Behind the mast of a driverless forklift, a small deck carries a stack light and the root of a screen arm; it rests on a cross tie that reaches 60 mm behind the mast's rear faces and has M8 threads 150 mm either side of the middle at 45 mm behind, and 110 mm either side at 20 mm. The arm is screwed on by two M8, both 215 mm left of the middle, 45 and 260 mm behind, and someone leaning on the screen with 150 N presses 380 N down at the rear one; the light, 62 mm across, stands 18 mm right and 100 mm behind, on two M4 screws 40 mm apart, with its lead leaving downwards. A chain anchor and a cable sleeve stand on the tie within 70 mm of the middle and 30 mm behind, the battery is hoisted out from 428 mm behind, and 100 decks are needed a year.

All that the deck carries stands on top of it, so a flat plate is enough: 5 mm S355, laser-cut, without a fold.

The worst load is the arm's rear screw, 200 mm behind the tie's edge. With only the 96 mm width of the left wing counted, 380 × 200 over 96 × 5² / 6 gives 190 MPa, which S355 carries and mild steel would carry only narrowly.

A notch 184 mm wide and 44 mm deep in the front edge leaves the chain anchor and the cable sleeve free and open to a spanner. The plate ends 290 mm behind the mast at most, so the battery can rise past it. Beside the left wing the rear edge is cut back, with wide radii, and runs straight on to the right side, 170 mm behind the mast. A tongue on the right, 58 mm wide and 190 mm long, would carry nothing and could only catch a sleeve or a sling.

The light gets two 4.5 mm holes and a 14 mm hole for its lead.

The part in CadQuery (millimetres):

```python
"""Shelf. A flat deck behind the mast.

x counts to the right from the middle; the mast's rear faces lie at y = -80, and -y points to the rear; z = 0 is the underside.
"""

import cadquery as cq

CLEAR = {3: 3.4, 4: 4.5, 5: 5.5, 6: 6.6, 8: 9, 10: 11, 12: 13.5, 16: 17.5}
EDGE_BREAK = 0.3  # on cut edges that a hand meets; the blank is brushed
MAST_HALF = 168
MAST_BACK = -80
SHELF_T, SHELF_SCREWS = 5, [(-150, -125), (150, -125), (-110, -100), (110, -100)]
SCREEN_ARM_X, SCREEN_ARM_SCREWS = (-262, -185), [(-215, -125), (-215, -340)]  # the arm unbolts, and the battery can then be hoisted straight up
LIGHT_AT = (18, -180)
LIGHT_HOLES = [(-20, 0), (20, 0)]


def moved_to(centre, spots):
    return [(centre[0] + x, centre[1] + y) for x, y in spots]


SHELF_FRONT = MAST_BACK - 8

left = SCREEN_ARM_X[0] + 16
# corners (x, y, radius)
corners = [(left, SHELF_FRONT, 5), (left, -370, 8), (-150, -370, 40), (-60, -250, 40), (MAST_HALF, -250, 8), (MAST_HALF, SHELF_FRONT, 5),
           (92, SHELF_FRONT, 5), (92, -132, 10), (-92, -132, 10), (-92, SHELF_FRONT, 5)]

shelf = cq.Workplane("XY").polyline([(x, y) for x, y, _ in corners]).close().extrude(SHELF_T)
for x, y, radius in corners:
    shelf = shelf.edges(cq.selectors.NearestToPointSelector((x, y, SHELF_T / 2))).fillet(radius)

# the outline's edges are broken on both faces; the rims of round holes are left out
shelf = shelf.faces("|Z").edges().chamfer(EDGE_BREAK)

shelf = (
    shelf.faces(">Z").workplane(origin=(0, 0, 0))
    .pushPoints(SHELF_SCREWS + SCREEN_ARM_SCREWS).hole(CLEAR[8])
    .pushPoints(moved_to(LIGHT_AT, LIGHT_HOLES)).hole(CLEAR[4])
    .pushPoints([LIGHT_AT]).hole(14)
)

result = shelf
```
